Dirty air passes from a fixed duct into the removable dust bin of a floor robot. This part seals the joint.

Take the centre of the duct's opening as datum. The opening is 56.2 mm wide and 12.4 mm high, in a flat upright flange 62.6 mm wide and 18.2 mm high, centred on it. The bin's opening is 56 × 12.2 mm with 2 mm corners, opposite the duct's. Between flange and bin there is a gap of 2.0 mm at the bottom and 2.3 mm at the top.

The user lifts the bin straight up and slides it back down, so the bin's wall rubs past the seal each time. A 1.3 mm chamfer round the bin's lower edge leads it past. The bin must still go in easily by hand. Suction reaches 20 kPa with a blocked inlet, and the air carries fine dust. 300,000 a year.

The gap varies by 0.3 mm, and the bin must slide in by hand, so the seal has to be soft and thick compared with that variation. A 3 mm foam sheet, squeezed by 23 to 33% in the gap, does this; solid rubber would push the bin away. The foam must be a soft closed-cell grade, because open cells would let air and fine dust through. It needs a smooth skin on the bin's side, because the sliding wall would wear bare cut foam.

The shape is a plain frame with a 56 × 12.2 mm hole, the same as the bin's opening, so no step catches fluff on the bin's side. The frame is 3 mm wide all round, 62 × 18.2 mm outside, and so uses the flange fully without hanging over it.

It is glued to the duct, not the bin. There it stays protected when the bin is emptied. The corners are rounded, 3 mm outside and 2 mm inside. A flat frame can be die-cut from sheet in one stroke, with no mould.

The part in build123d (millimetres):

```python
"""Inlet gasket, drawn lying flat: x is its width, y its height and z its thickness. The origin is the middle of the hole, on one face.
INLET holds the sides of the bin's opening, with heights above the floor; centred() brings them to the middle of the opening."""

from functools import cache
from build123d import *

INLET = (-28, 28, 55.8, 68)
INLET_LAP = 3


def upward(face):
    return face if face.normal_at().Z > 0 else -face


def poly(points, r=0):
    """A polygon with its corners rounded by r; a corner (x, y, radius) has its own."""
    face = upward(Face(Wire.make_polygon([(x, y, 0) for x, y, *_ in points])))
    for x, y, radius in (p for p in points if len(p) == 3):
        face = upward(face.fillet_2d(radius, face.vertices().sort_by_distance((x, y, 0))[:1]))
    return upward(face.fillet_2d(r, face.vertices())) if r else face


def rect(x0, x1, y0, y1, r=0, grow=0):
    (x0, x1), (y0, y1) = sorted((x0, x1)), sorted((y0, y1))
    return poly([(x0 - grow, y0 - grow), (x1 + grow, y0 - grow), (x1 + grow, y1 + grow), (x0 - grow, y1 + grow)], r)


def centred(opening):
    u0, u1, v0, v1 = opening
    return (u0 - u1) / 2, (u1 - u0) / 2, (v0 - v1) / 2, (v1 - v0) / 2


def disc(d, at=(0, 0)):
    return Face(Wire.make_circle(d / 2, Plane((*at, 0))))


def prism(face, z0, z1, draft=0, root=0, tip=0):
    """The face at z0, drawn to z1 and narrowing on the way by its draft. root: the radius with which it flares into z0; tip: the one round its end."""
    high = Vector(0, 0, abs(z1 - z0))
    solid = Solid.extrude_taper(face, high, draft) if draft else Solid.extrude(face, high)
    solid = solid if solid.center().Z > 0 else solid.mirror(Plane.XY)
    if tip:
        solid = solid.fillet(tip, solid.faces().sort_by(Axis.Z)[-1].edges()).solid()
    if root:
        floor = Solid.extrude(disc(1000), (0, 0, -1))
        standing = solid.fuse(floor).solid()
        solid = standing.fillet(root, standing.faces().sort_by(Axis.Z)[2].inner_wires()[0].edges()).cut(floor).solid()
    return (solid if z1 > z0 else solid.mirror(Plane.XY)).translate((0, 0, z0))


def pad(sketch, z0, z1, draft=0, on=Plane.XY, mode=Mode.ADD, **radii):
    add([prism(face, z0, z1, draft, **radii).moved(Location(on)) for face in (sketch if isinstance(sketch, list) else [sketch])], mode=mode)


def pocket(sketch, z0, z1, draft=0, on=Plane.XY, **radii):
    pad(sketch, z0, z1, draft, on, Mode.SUBTRACT, **radii)


@cache
def make_inlet_gasket():
    with BuildPart() as gasket:
        pad(rect(*centred(INLET), 3, grow=INLET_LAP), 0, INLET_GASKET_T)
        pocket(rect(*centred(INLET), 2), 0, INLET_GASKET_T)
    return gasket.part


INLET_GASKET_T = 3

result = make_inlet_gasket()
```
